Two angular contact bearings, 25 × 42 × 9 mm and matched for light preload, stand back to back on a robot's 25 mm tool spindle. Their outer rings are held apart by a 3 mm shoulder of 37 mm bore, inside a cartridge of stainless steel 316. This part holds the inner rings apart, whose side faces reach from 25 to 31 mm in diameter. One M6 screw clamps the whole stack. The preload has to stay as the bearing maker set it, from a cold start to an 80 °C wash. The space is sealed. Fifty a year are needed.

Preload here is a difference of lengths. If this ring is longer or shorter than the shoulder between the outer rings, the pair runs loose or tight. An ordinary 3 mm tolerance would be far too coarse. The ring is turned, then ground and lapped to within 0.002 mm of the measured shoulder of its own cartridge, and the two stay together.

It is of the same stainless 316 as the cartridge. A hardened 420 ring would grow about 0.001 mm less over 60 K, half of that tolerance.

The bore is 25.1 mm, so it slips over the spindle without steering it. The outside is 30 mm, which keeps it on the inner rings' faces and clear of the outer rings. That leaves about 210 mm², and an M6 screw's roughly 8 kN presses it with under 40 MPa.

CAD program (CadQuery, mm):

```python
"""Bearing spacer."""

import cadquery as cq

BEARING = (25, 42, 9)  # 71905, a preloaded pair set back to back, whose load centres lie 28 apart
BEARING_Z = (2, -10)
BEARING_RING_D = 30
BEARING_SHOULDER_Z = (BEARING_Z[1] + BEARING[2], BEARING_Z[0])


def ring(bore, outside, z0, z1):
    return cq.Workplane("XY", origin=(0, 0, z0)).circle(outside / 2).circle(bore / 2).extrude(z1 - z0)


def bearing_spacer(stock=0):
    """It is ground and lapped to within 0.002 of its own cartridge's shoulder, which keeps the pair's preload; the two are of one steel."""
    return ring(BEARING[0] + 0.1, BEARING_RING_D, BEARING_SHOULDER_Z[0] - stock, BEARING_SHOULDER_Z[1] + stock)


result = bearing_spacer()
```
